This gear takes the first reduction from a micro servo's motor. It turns on a fixed steel pin, 0.61 mm across, between a deck (height 0) and a boss of the cover (height 3.0).

- Motor pinion: 10 teeth, module 0.15, 25°, shift +0.3, tip 1.88 mm, at 3.55 mm centres, height 1.0 to 2.55; reduction 3.9:1.
- Next wheel: 41 teeth, module 0.15, 20°, shift -0.83, tip 6.3 mm, at 4.15 mm centres, height 0.16 to 0.96; driven at 41:14.
- On that wheel's axis, a 2.31 mm pinion stands from 0.96 to 1.92 and a 6.3 mm wheel from 2.08 to 3.58.
- The motor's flat face is level with the deck and begins 0.55 mm from the pin's axis.
- The walls leave 6.1 mm across.
- 1.5 mN·m at stall; about 8,700 rpm, reversing; greased.
- Annual quantity 300,000.

The next wheel lies on the deck, so this gear stands pinion down. Its 39-tooth wheel sits between heights 1.12 and 1.92, below the large wheel that passes overhead. At 5.79 mm over the tips it clears the pinion beside it by 0.1 mm.

Above the wheel only 1.0 mm of radius is free, so a slim hub, 1.7 mm across and 0.96 mm long, reaches up toward the cover's boss and stops the gear from climbing. A second hub, 1.5 mm across, stands 0.1 mm proud of the pinion and keeps its teeth off the motor's face. Total end play is 0.18 mm.

Acetal suits the speed with little grease, and moulding gives both sets of teeth in one shot. The 0.65 mm bore runs the full 2.82 mm, which limits tilt. Both ends are thrust faces where a gate stub would rub, so the gate closes the bore and is drilled out.

CAD program (build123d, mm):

```python
"""Gear 1. It has a thrust hub at each end: the pinion's keeps the teeth clear of the motor.

Drawn pinion up, with the end of the long hub at z = 0. In the servo it stands turned over, with that end 2.88 above the deck.
DECK, SOCKET_BOSS_Z, GEAR_2_Z, GEAR_3_Z and GEAR_1_TOP count from the base of the case, 11.3 below the deck.
"""

import math
from collections import namedtuple
from build123d import *

DECK = 11.3  # floor of the gears, flush with the motor's face
END_PLAY = 0.06  # at each thrust face, but twice that under the cover's boss
POINT = 0.15
Teeth = namedtuple("Teeth", "count shift tip_d")
Stage = namedtuple("Stage", "module pressure_angle centres pinion wheel")
PIN_CENTRES = 4.15
MOTOR_CENTRES = 3.55
ROOT_ROOM = 0.05
FINE = Stage(0.15, 25, MOTOR_CENTRES, Teeth(10, 0.3, 1.88), Teeth(39, -1.31, 5.79))
SECOND = Stage(0.15, 20, PIN_CENTRES, Teeth(14, 0.7, 2.59), Teeth(41, -0.83, 6.3))
ROOT_FILLET = 0.4  # its height, in modules
SMALL_BORE_D = 0.65
SOCKET_BOSS_Z = 14.3
HUB_D, HUB_H, GEAR_1_HUB_D = 1.5, 0.1, 1.7
GEAR_1_FACE = 0.8
GEAR_2_FACE = 0.8
STEP = END_PLAY + HUB_H  # from one wheel to the next above it
GEAR_2_Z = DECK + END_PLAY
GEAR_3_Z = GEAR_2_Z + GEAR_2_FACE + STEP
GEAR_1_TOP = SOCKET_BOSS_Z - 2 * END_PLAY
GEAR_1_HUB_H = GEAR_1_TOP - GEAR_3_Z - HUB_H - GEAR_1_FACE
ON_FLOOR = (Align.CENTER, Align.CENTER, Align.MIN)
HANGING = (Align.CENTER, Align.CENTER, Align.MAX)


def level(z, x=0.0):
    return Plane(origin=(x, 0, z))


def polar(radius, angle):
    return radius * math.cos(angle), radius * math.sin(angle)


def toothed(stage, teeth, mate, phase):
    """Involute outline, deep enough for the mate's tips; phase is the place of the first tooth, in pitches from the X axis."""
    alpha, pitch = math.radians(stage.pressure_angle), 2 * math.pi / teeth.count
    base = stage.module * teeth.count / 2 * math.cos(alpha)
    tip, root = teeth.tip_d / 2, stage.centres - mate.tip_d / 2 - ROOT_ROOM

    def half(radius):
        roll = math.acos(min(base / radius, 1))
        return (math.pi / 2 + 2 * teeth.shift * math.tan(alpha)) / teeth.count + math.tan(alpha) - alpha - math.tan(roll) + roll

    start = max(base, root + ROOT_FILLET * stage.module)
    radii = [start + (tip - start) * (k / 4) ** 1.5 for k in range(5)]
    edges = []
    for k in range(teeth.count):
        at = (k + phase) * pitch
        for side in (-1, 1):
            edges.append(Edge.make_spline([Vector(polar(r, at + side * half(r))) for r in radii]))
            edges.append(Edge.make_bezier(*(polar(r, at + side * a) for r, a in ((start, half(start)), (root, half(start)), (root, pitch / 2)))))
        edges.append(Edge.make_three_point_arc(*(polar(tip, at + side * half(tip)) for side in (-1, 0, 1))))
    outline = Face(Wire(edges))
    return outline if outline.normal_at().Z > 0 else -outline


def pinion_outline(stage):
    return toothed(stage, stage.pinion, stage.wheel, 0)


def wheel_outline(stage):
    return toothed(stage, stage.wheel, stage.pinion, 0.5)


def pinion_teeth(stage, face):
    """Chamfered at their free end, so that they slide into mesh."""
    tip = stage.pinion.tip_d / 2 - POINT
    with BuildPart() as teeth:
        extrude(pinion_outline(stage), face)
        Cone(tip + face, tip, face, align=ON_FLOOR, mode=Mode.INTERSECT)
    return teeth.part


length, teeth = GEAR_1_TOP - GEAR_2_Z, pinion_teeth(SECOND, GEAR_2_FACE + STEP)
with BuildPart() as gear:
    Cylinder(GEAR_1_HUB_D / 2, GEAR_1_HUB_H, align=ON_FLOOR)
    extrude(level(GEAR_1_HUB_H) * wheel_outline(FINE), GEAR_1_FACE)
    add(level(GEAR_1_HUB_H + GEAR_1_FACE) * teeth)
    with Locations((0, 0, length)):
        Cylinder(HUB_D / 2, 2 * HUB_H, align=HANGING)
        CounterSinkHole(SMALL_BORE_D / 2, SMALL_BORE_D / 2 + POINT, length, 90)

result = gear.part
```
